Inside a robot vacuum's bin, one piece parts the dirt below from the fan above. x aft, y right, z up; 50,000 a year; no lifters.

Below: a tub, rim at z 44, wall 1.8, x 77.1 to 152, y ±101.5 as far as x 103, then flaring to ±114.7 at x 112.3 and rounded from there on a 160.5 radius about x 0, y 0, with side ledges (x 87.5 to 95.5, underside z 32.5) that you hold and the owner frees by hand. A D-shaped filter, x 101 to 147.4, y ±40, top at z 44, wears a 1.5 mm foam seal.

Above: an impeller, 52 across, at x 118, y 0, 15,000 rpm, under a lid at z 55.2 with screws at (95, -26), (95, 31), (141, -26). A cover with screws at (102, ±93), (142, ±52). A latch 30.8 wide with 2 mm ears, sliding upright 2.5 mm from x 151.1, on a spring at x 155.2.

Dirty air enters at the front, y -97.9 to 86.7, up to z 56.6; clean air drops behind x 152. The bin slides on rails at z 43.95, outboard of y ±106.7 as far as x 106, where their ends slant out past the tub's flare to ±114.9 at x 111.3.

Everything hangs on one level, so the piece is a 1.6 mm ABS shelf at z 44 with features on both faces. Its side wings ride on the rails.

On top, a round wall surrounds the impeller. It is a circle set 2.5 mm off the axis, so past the outlet's tongue the gap first narrows from about 5 to 1 mm, then grows to 6 mm over the last half turn, where the air slows on its way out. The inlet is a 24 mm hole. A hood at the front takes in the upper part of the air mouth, and a grooved guide holds the latch by its ears.

Underneath, a tongue 4 mm deep closes the tub's rim. A ring leaves 1.1 mm round the filter, which squeezes its 1.5 mm seal by 0.4. Short ribs keep the filter off the inlet.

Two clips hold the tub. Each rocks on a pair of torsion bars, 7.3 mm long, cut free by slots in the shelf; pressing its tail above swings its barb out. The inner slots lie right over the barbs, so the mould reaches these from above, without lifters.

The part in CadQuery (millimetres):

```python
"""Fan housing."""

import math
import cadquery as cq

WALL = 2
THIN = 1.6
DRAFT, LEAST_DRAFT = 0.7, 0.55
SHUT_OFF_DRAFT = 3.2  # of an edge along which the mould's halves shut on each other
COVE, THIN_COVE, ROOT = WALL / 2, THIN / 2, 0.5  # inside radii: where walls meet, and at the roots of ribs and bosses
PILOT_SMALL = 1.7
CLEAR_SMALL = 2.4
HANDS = (-1, 1)  # left, right
BIN_X, BIN_Y, BIN_FLARE_X, BIN_ANGLE, BIN_R = 77.1, 101.5, 103, 45.8, 160.5
BIN_BACK_X = 152
TUB_TOP_Z = 44
MOUTH_Y, MOUTH_Z = (-97.9, 86.7), (22, 56.6)
SHELF_Z, HOOD_TOP = TUB_TOP_Z + THIN, MOUTH_Z[1] + THIN
TUB_WALL, TUB_CORNER_R, TONGUE_T = 1.8, 1.5, 1.3  # a tongue under the fan housing closes the tub's rim
BIN_SCREWS = [(102, 93), (142, 52)]
CLIP_X, CLIP_Z, CLIP_BAR, CLIP_TAIL = (87.5, 95.5), 32.5, 7.3, 60  # each clip rocks on two torsion bars when its tail is pressed
FAN_X, FAN_R, FAN_LID_Z = 118, 26, 55.2
FAN_SCREWS = [(95, -26), (95, 31), (141, -26)]
FILTER_X = (101, 147.4)
FILTER_R = 40
GASKET_GAP = 1.1
GASKET_H = 4
LATCH_Y = 15.5
LATCH_X = 151
LATCH_TRAVEL = 2.5
LATCH_SPRING_X = 155.2
LATCH_EAR = 2
LATCH_SHELF_Z = 57
GUIDE_TOP = 66


def polar(r, angle, centre=(0, 0)):
    return centre[0] + r * math.cos(math.radians(angle)), centre[1] + r * math.sin(math.radians(angle))


def both(points):
    return [(x, hand * y) for x, y in points for hand in HANDS]


def poly(points):
    return cq.Face.makeFromWires(cq.Workplane("XY").polyline(points).close().val())


def rect(x0, x1, y0, y1):
    y0, y1 = sorted((y0, y1))
    return poly([(x0, y0), (x1, y0), (x1, y1), (x0, y1)])


def prism(outline, z0, z1, draft=DRAFT):
    """A solid that has this outline at z0 and narrows by the draft toward z1."""
    solid = cq.Solid.extrudeLinear(outline, cq.Vector(0, 0, abs(z1 - z0)), taper=draft)
    if z1 < z0:
        solid = solid.mirror("XY")
    return cq.Workplane(obj=solid.translate(cq.Vector(0, 0, z0)))


def tray(outline, z0, z1, r):
    """A prism that is rounded but for its mouth at z0: the room of a pocket."""
    return prism(outline, z0, z1).edges("not <Z").fillet(r)


def boss(d, height, r=ROOT, draft=DRAFT):
    """A post that is d across at the top, with a cove where it stands on the floor."""
    centre = (d / 2 + (height - r) * math.tan(math.radians(draft)) + r, r)
    return (
        cq.Workplane("XZ")
        .moveTo(0, -0.3)
        .lineTo(centre[0], -0.3)
        .lineTo(centre[0], 0)
        .threePointArc(polar(r, 225, centre), polar(r, 180 + draft, centre))
        .lineTo(d / 2, height)
        .lineTo(0, height)
        .close()
        .revolve(360, (0, 0, 0), (0, 1, 0))
    )


def bin_outline(inset=0, back=None):
    """The bin from above: straight sides that flare to the rim; back cuts the round off square."""
    r, y = BIN_R - inset, BIN_Y - inset
    corner = BIN_ANGLE - math.degrees(inset / r) - 0.2
    flare = BIN_FLARE_X + inset / 2
    outline = (
        cq.Workplane("XY")
        .moveTo(BIN_X + inset, y)
        .lineTo(BIN_X + inset, -y)
        .lineTo(flare, -y)
        .lineTo(*polar(r, -corner))
    )
    if back:
        end = math.degrees(math.acos((back - inset) / r))
        outline = (
            outline.threePointArc(polar(r, -(corner + end) / 2), polar(r, -end))
            .lineTo(*polar(r, end))
            .threePointArc(polar(r, (corner + end) / 2), polar(r, corner))
        )
    else:
        outline = outline.threePointArc((r, 0), polar(r, corner))
    return cq.Face.makeFromWires(outline.lineTo(flare, y).close().val())


def filter_outline(inset=0):
    (x0, x1), r = FILTER_X, FILTER_R - inset
    outline = (
        cq.Workplane("XY")
        .moveTo(x1 - inset, -r)
        .lineTo(x1 - inset, r)
        .lineTo(x0 + FILTER_R, r)
        .threePointArc((x0 + inset, 0), (x0 + FILTER_R, -r))
        .close()
    )
    return cq.Face.makeFromWires(outline.val())


def volute(grow):
    """An off-centre round that opens rearward on the right."""
    centre, r = (FAN_X, 2.5), FAN_R + 3.5 + grow
    tongue = polar(r, math.degrees(math.asin((15 - grow) / r)), centre)
    outline = (
        cq.Workplane("XY")
        .moveTo(*polar(r, 90, centre))
        .threePointArc(polar(r, 230, centre), tongue)
        .lineTo(FAN_X + 31 - grow, tongue[1])
        .lineTo(FAN_X + 31 - grow, centre[1] + r)
        .close()
    )
    return cq.Face.makeFromWires(outline.val())


throat = (
    cq.Workplane("XZ", origin=(0, 100, 0))
    .polyline([(70, TUB_TOP_Z - 1), (86, TUB_TOP_Z - 1), (82, MOUTH_Z[1]), (70, MOUTH_Z[1])])
    .close()
    .extrude(200)
    .edges(cq.selectors.NearestToPointSelector((82, 0, MOUTH_Z[1])))
    .fillet(THIN_COVE)
    .intersect(prism(rect(60, 100, *MOUTH_Y), TUB_TOP_Z - 1, 60))
)
hood_front = [
    (BIN_X, 40),
    (120, 40),
    (120, 70),
    (BIN_X + (70 - SHELF_Z) * math.tan(math.radians(SHUT_OFF_DRAFT)), 70),
    (BIN_X, SHELF_Z),
]
hood = (
    cq.Workplane("XZ", origin=(0, 100, 0))
    .polyline([(70, TUB_TOP_Z), (88, TUB_TOP_Z), (88, SHELF_Z), (86.9, SHELF_Z), (83.2, HOOD_TOP), (70, HOOD_TOP)])
    .close()
    .extrude(200)
    .edges(cq.selectors.NearestToPointSelector((86.9, 0, SHELF_Z)))
    .fillet(THIN_COVE)
    .edges(cq.selectors.NearestToPointSelector((83.2, 0, HOOD_TOP)))
    .fillet(THIN_COVE + THIN)
    .intersect(prism(rect(70, 100, MOUTH_Y[0] - 1.3, MOUTH_Y[1] + 1.3), TUB_TOP_Z, 60))
    .intersect(cq.Workplane("XZ", origin=(0, 110, 0)).polyline(hood_front).close().extrude(220))
)

housing = prism(bin_outline(), TUB_TOP_Z, SHELF_Z, 0)
wing = [(BIN_X + 0.5, BIN_Y - 1), (BIN_X + 2, 104), (BIN_X + 2, 110), (100, 110), (105, 115.4), (111, 115.4)]  # it slides on the chassis
housing = housing.union(prism(poly(wing[::-1] + [(x, -y) for x, y in wing]), TUB_TOP_Z, SHELF_Z, 0))

scroll = volute(1.5)
tongue = min(scroll.Vertices(), key=lambda v: math.dist(v.toTuple()[:2], (FAN_X + FAN_R, 16)))
scroll_wall = prism(scroll.fillet2D(COVE, [tongue]), SHELF_Z - 0.5, FAN_LID_Z).cut(
    prism(volute(0), FAN_LID_Z, SHELF_Z - 1)
)
housing = (
    housing.union(scroll_wall)
    .edges(cq.selectors.BoxSelector((80, -40, SHELF_Z - 0.1), (149, 40, SHELF_Z + 0.1), boundingbox=True))
    .fillet(ROOT)
)

# the latch's guide, with a groove for each of its ears
guide = rect(LATCH_X - 2, LATCH_X + 6, -LATCH_Y - LATCH_EAR - 2, LATCH_Y + LATCH_EAR + 2)
housing = housing.union(prism(guide, SHELF_Z - 0.5, GUIDE_TOP, LEAST_DRAFT))
housing = housing.union(
    prism(rect(FAN_X + FAN_R, LATCH_X - 1, -9, LATCH_Y + 1), SHELF_Z - 0.5, FAN_LID_Z).cut(
        prism(volute(0.7), FAN_LID_Z, SHELF_Z - 1)
    )
)
for x, y in FAN_SCREWS:
    housing = housing.union(boss(4.6, FAN_LID_Z - SHELF_Z).translate((x, y, SHELF_Z)))
housing = housing.union(hood)

# under the shelf: a tongue in the tub's rim, and the ring that takes the filter
rim = bin_outline(TUB_WALL + 0.15, BIN_BACK_X)
housing = housing.union(prism(rim.fillet2D(TUB_CORNER_R, rim.Vertices()), TUB_TOP_Z, TUB_TOP_Z - GASKET_H, 2))
around = bin_outline(TUB_WALL + 0.15 + TONGUE_T, BIN_BACK_X).cut(filter_outline(-GASKET_GAP - 1.4)).Faces()[0]
for room in (around, filter_outline(-GASKET_GAP)):
    housing = housing.cut(tray(room, TUB_TOP_Z - GASKET_H, TUB_TOP_Z, ROOT))
housing = housing.cut(prism(rect(70, 90, MOUTH_Y[0] - 0.3, MOUTH_Y[1] + 0.3), 30, TUB_TOP_Z, 0))
housing = housing.cut(throat)

for x, y in ((165, 0), (LATCH_X + THIN + 0.45, LATCH_EAR)):
    groove = rect(LATCH_X - 0.25, x, -LATCH_Y - y - 0.3, LATCH_Y + y + 0.3)
    housing = housing.cut(prism(groove, GUIDE_TOP, SHELF_Z, LEAST_DRAFT))
# room for the mark of the latch's gate
housing = housing.cut(
    prism(rect(LATCH_X - 0.95, LATCH_X, -3, 3), GUIDE_TOP, LATCH_SHELF_Z - LATCH_TRAVEL - 2, LEAST_DRAFT)
)
housing = housing.union(
    cq.Workplane("XY", origin=(LATCH_SPRING_X, 0, SHELF_Z - 0.5)).circle(3 / 2).extrude(3)
)
# the latch's skirt runs in this
housing = housing.cut(
    prism(rect(LATCH_SPRING_X + 2.3, 165, -LATCH_Y - 0.6, LATCH_Y + 0.6), TUB_TOP_Z, SHELF_Z, 0)
)
for hand in HANDS:  # down to the vents
    housing = housing.cut(prism(rect(BIN_BACK_X, 165, hand * 20.5, hand * 47.5), TUB_TOP_Z, SHELF_Z, 0))

# keep the filter off the inlet
ribs = [(139, -24), (139, 0), (139, 24), (119, -19), (119, 19)]
housing = housing.union(
    cq.Workplane("XY", origin=(0, 0, TUB_TOP_Z - 2)).pushPoints(ribs).rect(10, 1.2).extrude(2.5)
)

shelf = cq.Workplane("XY", origin=(0, 0, TUB_TOP_Z))
housing = housing.cut(shelf.center(FAN_X, 0).circle(24 / 2).extrude(THIN))

# cored holes for tapping screws: PILOT_SMALL across 2 mm in, and drafted
depth, slope = FAN_LID_Z - SHELF_Z - 1, math.tan(math.radians(LEAST_DRAFT))
for x, y in FAN_SCREWS:
    pilot = cq.Solid.makeCone(
        PILOT_SMALL / 2 + 2 * slope,
        PILOT_SMALL / 2 - (depth - 2) * slope,
        depth,
        cq.Vector(x, y, FAN_LID_Z),
        cq.Vector(0, 0, -1),
    )
    housing = housing.cut(cq.Workplane(obj=pilot))
housing = housing.cut(
    cq.Workplane("XY", origin=(0, 0, TUB_TOP_Z)).pushPoints(both(BIN_SCREWS)).circle(CLEAR_SMALL / 2).extrude(THIN)
)

for hand in HANDS:  # clips that hold the tub
    near, far = hand * BIN_Y, hand
    for a, b in ((-0.65, 1.25), (3.2, 4.2)):
        slot = rect(CLIP_X[0] - CLIP_BAR, CLIP_X[1] + CLIP_BAR, near + far * a, near + far * b)
        housing = housing.cut(prism(slot, TUB_TOP_Z, SHELF_Z, 0))
    tail = rect(*CLIP_X, near + far * 1.45, near + far * 3.2)
    housing = housing.union(prism(tail, SHELF_Z, CLIP_TAIL, LEAST_DRAFT))
    barb = [
        (near + far * out, CLIP_Z - down)
        for out, down in ((1.08, 0.05), (0.1, 0.05), (0.1, 0.8), (1.4, 3.2), (2.5, 3.2))
    ]
    clip = (
        cq.Workplane("YZ", origin=(80, 0, 0))
        .polyline([(near + far * 1.25, TUB_TOP_Z), *barb, (near + far * 2.8, TUB_TOP_Z)])
        .close()
        .extrude(30)
        .intersect(prism(rect(*CLIP_X, near - far * 2, near + far * 5), TUB_TOP_Z, CLIP_Z - 4, SHUT_OFF_DRAFT))
    )
    housing = housing.union(clip)

result = housing
```
